- Fixes two braces to a helicopter's tail boom, guides the tail's pushrod and carries a small horizontal fin.
- Datum: the boom's axis, at the station of the brace bolt.
- Boom: carbon tube, 22 mm outside. It must not be drilled here.
- Braces: each ends in an eye 5 mm thick for an M3 bolt, 14.5 mm below the axis. The eyes' inner faces lie 10.5 mm to each side.
- Pushrod: 4 mm, running along the boom 22.9 mm below the axis and 1.8 mm to the left. It slides freely.
- Fin: flat plate lying 15 mm above the axis, two small screws 4 mm aft of the datum and 9 mm to each side.
- Each brace pushes or pulls with up to 178 N.
- 300 a year, outdoors.

Four jobs meet at one place on the boom, in a shape with a bore, a slit, an eye and a flat. At 300 a year that suits sintered PA12, with no tool.

The ring is 24 mm long with a 2.5 mm wall. It is slit underneath by 1.2 mm, and a single M3 bolt across the slit closes it on the boom and holds both brace eyes against the flanks. So the carbon stays undrilled, and one bolt frees the clamp and both braces.

The pushrod's hole lies below the bolt, in the same lug. It is 5.6 mm wide, because the slit runs through it: fully closed, it still leaves 4.4 mm for the 4 mm rod.

On top, a block 25 mm wide gives the fin a flat seat. Its two screws cut their own threads in 1.7 mm holes, 5.5 mm deep.

The model, in FreeCAD:

```python
"""Brace clamp. Takes both braces, guides the pushrod and carries the stabiliser; its origin is on the boom's axis above the bolt."""

import FreeCAD as App
import Part
from FreeCAD import Vector

X, Y, Z = Vector(1, 0, 0), Vector(0, 1, 0), Vector(0, 0, 1)
CLEAR_M3 = 3.4
PILOT = {2.2: 1.7, 2.9: 2.3}  # pilot holes of the tapping screws
LEAD_IN = 0.3
BALL_FOOT = 5.5
SERVO_FLANGE = 2.5
HORN_FACE = 16
SERVO_RUBBER = 1
BOOM_Z = 211
TAIL_X = 930
THIN_PLATE = 1.5
LOWER_IN = 24.5
LOWER_OUT = LOWER_IN + THIN_PLATE
TAIL_HORN = 9
TAIL_SERVO = (95, 176)
BOOM_D = 22
CLAMP_BOLT = 14.5
BRACE_REAR_X = 717
BRACE_LUG = 10.5
PUSHROD_D = 4
STABILISER_Z, STABILISER_SCREWS = 15, (4, 9)
TAIL_CRANK_PIVOT = (-36, 33)
TAIL_CRANK_DROP = 22


def boss(d, at, way, length):
    return Part.makeCylinder(d / 2, length, at, way)


def seat(d, at, way, depth):
    """A bore with a lead-in."""
    lead_in = Part.makeCone(d / 2 + LEAD_IN, d / 2, LEAD_IN, at, way)
    return boss(d, at, way, depth).fuse(lead_in)


def block(xs, ys, zs):
    """A box between two x, two y and two z."""
    return Part.makeBox(xs[1] - xs[0], ys[1] - ys[0], zs[1] - zs[0], Vector(xs[0], ys[0], zs[0]))


def around(half):
    return -half, half


TAIL_BALL = (TAIL_SERVO[0], TAIL_SERVO[1] + TAIL_HORN)


def pushrod_at(x):
    """The y and z at which the tail pushrod passes x, from the boom's axis."""
    front = Vector(TAIL_BALL[0], HORN_FACE + BALL_FOOT - SERVO_FLANGE - SERVO_RUBBER - LOWER_OUT, TAIL_BALL[1] - BOOM_Z)
    run = Vector(TAIL_X + TAIL_CRANK_PIVOT[0], 0, -TAIL_CRANK_DROP) - front
    at = front + run * ((x - front.x) / run.x)
    return round(at.y, 1), round(at.z, 1)


outline = [(-BRACE_LUG, -4), (-BRACE_LUG, -20), (-4.5, -27.5), (4.5, -27.5), (BRACE_LUG, -20), (BRACE_LUG, -4)]
points = [Vector(-6, y, z) for y, z in outline]
lug = Part.Face(Part.makePolygon(points + points[:1])).extrude(X * 14)
lug = lug.makeFillet(1.5, [e for e in lug.Edges if e.BoundBox.XLength > 1])

clamp = boss(BOOM_D + 5, X * -8, X, 24)
clamp = clamp.fuse(lug).removeSplitter()
clamp = clamp.fuse(block((-8, 16), around(12.5), (2, STABILISER_Z))).removeSplitter()

cuts = [
    seat(BOOM_D, X * -8, X, 24),
    block((-8, 16), around(0.6), (-30, 0)),
    boss(PUSHROD_D + 1.6, Vector(-8, *pushrod_at(BRACE_REAR_X)), X, 24),
    boss(CLEAR_M3, Vector(0, -15, -CLAMP_BOLT), Y, 30),
]
for y in around(STABILISER_SCREWS[1]):
    cuts.append(boss(PILOT[2.2], Vector(STABILISER_SCREWS[0], y, STABILISER_Z), Z * -1, 5.5))
for tool in cuts:
    clamp = clamp.cut(tool)

result = clamp.removeSplitter()
Part.show(result)
```
